The turning face of a robot joint passes 5.5 N m at peak from three planet gears to a link, which has six M4 screws on a 24 mm circle that must never reach the gears. Measured back from that face, a bearing of 30 mm bore sits round it at 1.5 to 5.5 mm, a 3 x 8 x 3 bearing sits in its centre at 1.4 to 4.4 mm, and the planets, 14.4 mm across, turn between 5.8 and 11.4 mm on 4 m6 pins at a radius of 9.4 mm, inside ring teeth of 31.6 mm. The pins run on through the face and stand 3 mm out of it, into the link. At 11.4 mm a rear plate must be carried and centred by its 27.39 mm register; it has three M2 screws at a radius of 10.9 mm, midway between the pins. Mass matters in all 5,000 a year.

Each pin brings 5.5 / (3 x 0.0094) = 195 N, which 7075-T6 carries at about a third of steel's weight. The flange is turned from bar, then milled, reamed and tapped.

The rear plate has to be held past the planets. I mill three posts in one piece with the flange, so no joint is added there. Hollows of 8.2 mm radius clear the planets by 1 mm, and the 29.4 mm outside clears the ring's teeth by 1.1 mm. Lips 1 mm high at the posts' ends, bored to 27.4 mm, centre the plate.

The M4 holes stand 30° from the pins, with 2 mm of metal between. They go 5.1 mm into 5.8 mm, so a floor of 0.7 mm keeps screws and dirt out of the gears. The 118° point of a 3.3 mm drill would reach 1 mm deeper and break through, so I drill them 4 mm deep at full diameter and mill the last of the depth with a flat end mill. The pin holes are 3.98 mm, for a press fit. A 32.2 mm shoulder bears on the bearing's inner ring.

The part in CadQuery (millimetres):

```python
"""Output flange. z = 0 is its rear face, 5.8 mm behind the turning face; +Z points out to the link."""

import math
import cadquery as cq

LEAD = 0.3  # lead-in chamfer
EDGE = 0.15  # broken edge
PRESS = 0.02
M2 = 2
M4 = 4
M2_PITCH = 0.4
M2_CORE = M2 - M2_PITCH
COVER_H, SLEEVE_H, BAND_H, RING_T = 5, 32, 4.5, 2.5
LENGTH = COVER_H + SLEEVE_H + BAND_H + RING_T
MAIN_BORE = 30
MAIN_W = 4
NOSE_OD = 8
NOSE_W = 3
NOSE_SEAT = NOSE_OD - PRESS / 2
MAIN_PROUD = 1  # the bearing round the flange stands this far out of its housing
NOSE_DEPTH = 1.4  # centre bearing below the output face
MODULE = 0.4
PLANET_TEETH = 34
RING_TEETH = 81
GEAR_W = 5
PLANETS = 3
PIN_R = MODULE * (RING_TEETH - PLANET_TEETH) / 2
THRUST_T = 0.2
PLANET_FLOAT = 0.1  # on each side
FACE_D, FACE_STEP = 30, 0.6  # level with the case's fixed ring round it, 35 inside: a link seats on a boss of its own, 34 across at most
SHOULDER_D = 32.2
RECESS_CHAMFER = 0.5
OUTPUT_PCD, OUTPUT_HOLES = 24, 6
OUTPUT_SINK_D = 4.3
OUTPUT_THREAD, OUTPUT_DRILL, M4_CORE = 4, 5.1, 3.3  # blind and flat-bottomed, so that neither screws nor grit reach the gears
PIN_D = 4
PIN_PRESS = 0.02
NOSE_LIP_D = 6.8
POST_OD, POST_ID, POST_ROOM_R, POST_FILLET = 29.4, 17, 8.2, 0.5
POST_H = GEAR_W + 2 * (THRUST_T + PLANET_FLOAT)
POST_ANGLE = 180 / PLANETS
POST_SCREW_R, POST_THREAD, POST_DRILL = 10.9, 4.4, 5.6
REGISTER_D = 27.4
REGISTER_H = 1
Z_BAND = COVER_H + SLEEVE_H
Z_RING = Z_BAND + BAND_H
Z_MAIN = Z_RING + MAIN_PROUD - MAIN_W
Z_FLANGE = Z_MAIN - LEAD
FLANGE_T = LENGTH - Z_FLANGE
FLANGE_OUTSIDE = [
    (MAIN_BORE + PRESS / 2, 0, LEAD), (MAIN_BORE + PRESS / 2, LEAD + MAIN_W, 0),
    (SHOULDER_D, LEAD + MAIN_W, 0), (SHOULDER_D, FLANGE_T - FACE_STEP, EDGE),
    (FACE_D, FLANGE_T - FACE_STEP, 0), (FACE_D, FLANGE_T, LEAD),
]
FLANGE_INSIDE = [
    (NOSE_LIP_D, 0, 0), (NOSE_LIP_D, FLANGE_T - NOSE_DEPTH - NOSE_W, 0),
    (NOSE_SEAT, FLANGE_T - NOSE_DEPTH - NOSE_W, 0), (NOSE_SEAT, FLANGE_T, RECESS_CHAMFER),
]


def polar(radius, degrees):
    return (radius * math.cos(math.radians(degrees)), radius * math.sin(math.radians(degrees)))


def half_section(outside, inside):
    """Half the section of a turned piece, on the XZ plane."""
    corners = outside + inside[::-1]
    spots = [(d / 2, z) for d, z, _ in corners]
    points = []
    for i, (x, z) in enumerate(spots):
        edge = corners[i][2]
        if not edge:
            points.append((x, z))
            continue
        for near in (spots[i - 1], spots[(i + 1) % len(spots)]):
            t = edge / math.dist((x, z), near)
            points.append((x + t * (near[0] - x), z + t * (near[1] - z)))
    return cq.Workplane("XZ").polyline(points).close()


def post_sketch():
    """The carrier's three posts, each between two planets."""
    return (
        cq.Sketch()
        .circle(POST_OD / 2)
        .circle(POST_ID / 2, mode="s")
        .parray(PIN_R, 0, 360, PLANETS)
        .circle(POST_ROOM_R, mode="s")
        .reset()
        .vertices()
        .fillet(POST_FILLET)
        .reset()
    )


PIN_ANGLES = [360 * k / PLANETS for k in range(PLANETS)]
PINS = [polar(PIN_R, angle) for angle in PIN_ANGLES]
POST_SCREWS = [polar(POST_SCREW_R, POST_ANGLE + angle) for angle in PIN_ANGLES]
OUTPUT_THREADS = [polar(OUTPUT_PCD / 2, 360 * (k + 0.5) / OUTPUT_HOLES) for k in range(OUTPUT_HOLES)]

flange = (
    half_section(FLANGE_OUTSIDE, FLANGE_INSIDE)
    .revolve(360, (0, 0, 0), (0, 1, 0))
    .copyWorkplane(cq.Workplane("XY", origin=(0, 0, FLANGE_T)))
    .pushPoints(OUTPUT_THREADS)
    .cskHole(M4, OUTPUT_SINK_D, 90, depth=OUTPUT_THREAD)
    .pushPoints(OUTPUT_THREADS)
    .hole(M4_CORE, OUTPUT_DRILL)
    .pushPoints(PINS)  # press fit for ISO 8734 pins, 4 m6
    .cskHole(PIN_D - PIN_PRESS, OUTPUT_SINK_D, 90)
)

posts = cq.Workplane("XY").placeSketch(post_sketch()).extrude(-POST_H - REGISTER_H)
register = cq.Workplane("XY", origin=(0, 0, -POST_H - REGISTER_H)).circle(REGISTER_D / 2).extrude(REGISTER_H)
screws = cq.Workplane("XY", origin=(0, 0, -POST_H)).pushPoints(POST_SCREWS)

result = (
    flange.union(posts)
    .cut(register)
    .cut(screws.circle(M2 / 2).extrude(POST_THREAD, combine=False))
    .cut(
        cq.Workplane("XY", origin=(0, 0, -POST_H))
        .pushPoints(POST_SCREWS)
        .circle(M2_CORE / 2)
        .extrude(POST_DRILL)
    )
)
```
